- Turns a battlebot's horn shaft from a small motor's pinion.
- Datum (mm): the shaft's axis, and z from the shaft's shoulder, which the gear meets.
- Pinion: 25 teeth, module 1.5, 20° pressure angle, axis 59.25 away, teeth from z 2.5 to 15. The pair needs about 0.4 backlash, half of it from each gear.
- Shaft: beech, 7.94 across, with a flat 3.23 from the axis that starts at the shoulder. The gear must come off again.
- Torque: 0.35 N m at stall; a knock on the horn can bring 1.2 N m. Speed: 37 rpm, dry and indoors.
- Room: 22 along the shaft, 44 radius.
- Ten a year, so no tooling.

The centre distance fixes the teeth: 2 x 59.25 / 1.5 − 25 = 54. The knock puts 1.2 / 0.0405 = 30 N on a tooth, with 10 mm of face in mesh. That is about 30 / (10 x 1.5 x 0.4) = 5 MPa, light work for nylon.

Sintered PA12 needs no mould and no supports, so the 12.5 mm wide body can be hollowed from both sides. What remains is a 3 mm rim under the teeth, a 3 mm web with six round windows, and six thin ribs.

The bore is 8.2 mm with a flat and runs through web and hub, 18.7 mm in all. The flat carries the torque, so a screw only has to hold the gear in place. In beech, though, the flat is good for the stall but not for the knock. Half of it, 2.3 mm wide, takes 350 / (2.3 x 18.7 x 1.15) = 7 MPa at stall and 24 MPa at 1.2 N m, and beech crushes across the grain at about 10 MPa. A hub that filled all 22 mm of room would still leave 1200 / (2.3 x 22 x 1.15) = 21 MPa. So the shaft's designer is asked for aluminium rod with the same 7.94 mm diameter and flat, and the bore is drawn for it; the nylon can bear the 24 MPa. A 2.9 mm tapping screw bears on the shaft's flat. The hub wall alone is too thin for it, so a 6 mm boss reaches out to 12 mm from the axis and gives it over two diameters of thread. The gear slides off once the screw is loose.

The part in CadQuery (millimetres):

```python
"""Gear."""

import math
import cadquery as cq

LEAD_IN = 0.4
MODULE, PRESSURE_ANGLE, BACKLASH, FACE = 1.5, 20, 0.4, 12.5
GEAR_TEETH = 54
MESH_ANGLE = 18
GEAR_HUB_D, GEAR_HUB_L = 14.5, 6.2
HUB_MIDDLE = FACE + GEAR_HUB_L / 2
GEAR_RIM, GEAR_WEB, GEAR_RIB, GEAR_RIBS = 3, 3, 1.6, 6
LOCK_PILOT = 2.4
LOCK_BOSS_D, LOCK_BOSS_H = 6, 12  # on the side of the hub, so that the locking screw has two diameters of thread
SHAFT_D = 7.94  # 5/16 inch aluminium rod: beech would crush at the flat
SHAFT_BORE = 8.2
SHAFT_FLAT = 7.2
FLAT_R = SHAFT_FLAT - SHAFT_D / 2
GEAR_TURN = -MESH_ANGLE + 2.5 * 360 / GEAR_TEETH
SIDES = (1, -1)


def polar(length, degrees):
    return length * math.cos(math.radians(degrees)), length * math.sin(math.radians(degrees))


def shaft_bore(length, turn=0.0):
    """Takes the shaft with its flat, which looks toward -y before the turn."""
    bore_r = SHAFT_BORE / 2
    flat_y = -FLAT_R - (SHAFT_BORE - SHAFT_D) / 2
    flat_x = math.sqrt(bore_r**2 - flat_y**2)
    return (
        cq.Workplane("XY")
        .moveTo(-flat_x, flat_y)
        .threePointArc((0, bore_r), (flat_x, flat_y))
        .close()
        .extrude(length)
        .rotate((0, 0, 0), (0, 0, 1), turn)
    )


def toothed_disc(teeth):
    """Involute spur teeth, the first on +x; each gear gives half of the backlash."""
    pitch_r, angle = MODULE * teeth / 2, math.radians(PRESSURE_ANGLE)
    base_r, tip_r, root_r = pitch_r * math.cos(angle), pitch_r + MODULE, pitch_r - 1.25 * MODULE
    involute = lambda a: math.tan(a) - a
    half = lambda r: math.degrees((math.pi * MODULE - BACKLASH) / (4 * pitch_r) + involute(angle) - involute(math.acos(base_r / r)))
    start_r = max(base_r, root_r - 0.1)
    flanks = [[polar(r, side * half(r)) for r in (start_r, pitch_r, tip_r)] for side in SIDES]
    feet = [polar(root_r - 1, side * half(start_r)) for side in SIDES]
    tooth = (
        cq.Workplane("XY")
        .moveTo(*flanks[0][0])
        .threePointArc(flanks[0][1], flanks[0][2])
        .threePointArc((tip_r, 0), flanks[1][2])
        .threePointArc(flanks[1][1], flanks[1][0])
        .lineTo(*feet[1])
        .lineTo(*feet[0])
        .close()
        .extrude(FACE)
        .val()
    )
    return (
        cq.Workplane("XY")
        .circle(root_r)
        .extrude(FACE)
        .polarArray(0, 0, 360, teeth)
        .eachpoint(lambda loc: tooth.moved(loc), combine=True)
    )


def gear_blank(teeth, window):
    """Toothed rim, middle web with ribs and windows, and a hub on +z."""
    recess_r = MODULE * (teeth / 2 - 1.25) - GEAR_RIM
    recess = (
        cq.Sketch()
        .circle(recess_r)
        .circle(GEAR_HUB_D / 2, mode="s")
        .parray(recess_r, 180 / GEAR_RIBS, 360, GEAR_RIBS)
        .rect(2 * recess_r, GEAR_RIB, mode="s")
        .reset()
    )
    recesses = (
        cq.Workplane("XY")
        .placeSketch(recess, recess.moved(cq.Location((0, 0, (FACE + GEAR_WEB) / 2))))
        .extrude((FACE - GEAR_WEB) / 2)
    )
    windows = (
        cq.Workplane("XY")
        .polarArray((recess_r + GEAR_HUB_D / 2) / 2, 0, 360, GEAR_RIBS)
        .circle(window / 2)
        .extrude(FACE)
    )
    hub = (
        cq.Workplane("XY")
        .circle(GEAR_HUB_D / 2)
        .extrude(FACE + GEAR_HUB_L)
        .faces(">Z")
        .edges()
        .chamfer(LEAD_IN)
    )
    return toothed_disc(teeth).cut(recesses).cut(windows).union(hub)


screw_plane = cq.Plane(
    origin=(0, 0, 0),
    xDir=(*polar(1, -GEAR_TURN), 0),
    normal=(*polar(1, -GEAR_TURN - 90), 0),
)
lock_boss = cq.Workplane(screw_plane).center(0, HUB_MIDDLE).circle(LOCK_BOSS_D / 2).extrude(LOCK_BOSS_H)
# the locking screw bears on the flat
lock_pilot = cq.Workplane(screw_plane).center(0, HUB_MIDDLE).circle(LOCK_PILOT / 2).extrude(GEAR_HUB_D)

result = (
    gear_blank(GEAR_TEETH, window=12)
    .union(lock_boss)
    .cut(shaft_bore(FACE + GEAR_HUB_L, -GEAR_TURN))
    .edges(cq.selectors.BoxSelector((-5, -5, -0.1), (5, 5, 0.1), boundingbox=True))
    .chamfer(LEAD_IN)
    .cut(lock_pilot)
)
```
